Dusty air comes up a vertical suction hose and has to turn into a dust bag behind an aluminium wall. Datum: the inlet's axis on the wall's outer face.

- Wall: 4 mm thick, hole ø50.6, four M4 threads on a 66 mm square.
- Bag collar inside: 5 mm thick, soft opening ø48.5, pushed onto the inlet by hand.
- Hose: axis vertical, 55 mm outboard of the wall. Its soft cuff, bore 47.5, is stretched over 30 mm of tube and clipped; the tube's end lies 95 mm below the inlet axis.
- Air up to 2 m³/min with grit and crumbs: no ledges, no tight turn.
- Airtight at the wall.
- 20 a year.

Twenty a year don't pay for a mould, and a bend with a flange and a stub on the far side is awkward to fabricate. Sintered PA12 makes it in one piece.

The tube is 50 outside with a 3 mm wall. The bag's collar and the hose's cuff both stretch over that diameter, and the 44 mm bore runs through without a step. Cut square at the hose's end, the 3 mm wall would face the stream as a ledge where crumbs catch. So the bore widens there from 44 to 48 over its lowest 8 mm; the cuff, which narrows toward 47.5 just below, covers the 1 mm rim that is left. At full flow the air moves at 0.033 / 0.00152 = 22 m/s, which carries grit round the bend. The centreline radius is 50, more than the bore, so crumbs don't lodge.

The 82 mm square flange is 5 thick and takes four M4 screws clear of the tube. It lies flat on the wall without a gasket, so the joint is to be tested for leaks. A stub reaches 18 mm in: 4 through the wall, and 14 for the collar. Below the bend, a straight 45 mm leg gives the cuff its 30 mm and keeps the clip off the curve.

The part in OpenSCAD (millimetres):

```openscad
// Inlet elbow. Origin on the flange's face; the stub points along +x into the bag, the leg hangs down.

$fn = 192;

SIDES = [-1, 1];  // left, right
CLEAR_M4 = 4.5;
HOSE_BORE = 50;
ELBOW_R = 50;
ELBOW_LEG = 45;
ELBOW_WALL = 3;
ELBOW_FLANGE = 82;
ELBOW_FLANGE_T = 5;
ELBOW_FLANGE_R = 8;
ELBOW_SCREW_SQ = 66;
ELBOW_STUB = 18;
ELBOW_FLARE_D = 48;  // the bore at the hose's end
ELBOW_FLARE_L = 8;

eps = 0.01;
bend = -ELBOW_FLANGE_T - ELBOW_R;

module flange() {
    translate([-ELBOW_FLANGE_T, 0, 0])
        rotate([90, 0, 90])
            linear_extrude(ELBOW_FLANGE_T)
                offset(r = ELBOW_FLANGE_R)
                    square(ELBOW_FLANGE - 2 * ELBOW_FLANGE_R, center = true);
}

// A round bar along the elbow's path, longer by 'over' at both ends.
module bent_bar(d, over = 0) {
    translate([-ELBOW_FLANGE_T - eps, 0, 0])
        rotate([0, 90, 0])
            cylinder(d = d, h = ELBOW_STUB + ELBOW_FLANGE_T + eps + over);
    translate([-ELBOW_FLANGE_T, 0, -ELBOW_R])
        rotate([90, 0, 0])
            rotate([0, 0, 90])
                rotate_extrude(angle = 90)
                    translate([ELBOW_R, 0])
                        circle(d = d);
    translate([bend, 0, -ELBOW_R - ELBOW_LEG - over])
        cylinder(d = d, h = ELBOW_LEG + eps + over);
}

// The bore flares, so that the wall is no ledge to the stream.
module flare() {
    r1 = ELBOW_FLARE_D / 2;
    r2 = HOSE_BORE / 2 - ELBOW_WALL;
    translate([bend, 0, -ELBOW_R - ELBOW_LEG - eps])
        cylinder(r1 = r1 + eps * (r1 - r2) / ELBOW_FLARE_L, r2 = r2, h = ELBOW_FLARE_L + eps);
}

module screw_holes() {
    for (s = SIDES, e = SIDES)
        translate([-2 * ELBOW_FLANGE_T, s * ELBOW_SCREW_SQ / 2, e * ELBOW_SCREW_SQ / 2])
            rotate([0, 90, 0])
                cylinder(d = CLEAR_M4, h = 2 * ELBOW_FLANGE_T + eps);
}

module elbow() {
    difference() {
        union() {
            flange();
            bent_bar(HOSE_BORE);
        }
        bent_bar(HOSE_BORE - 2 * ELBOW_WALL, over = eps);
        flare();
        screw_holes();
    }
}

elbow();
```
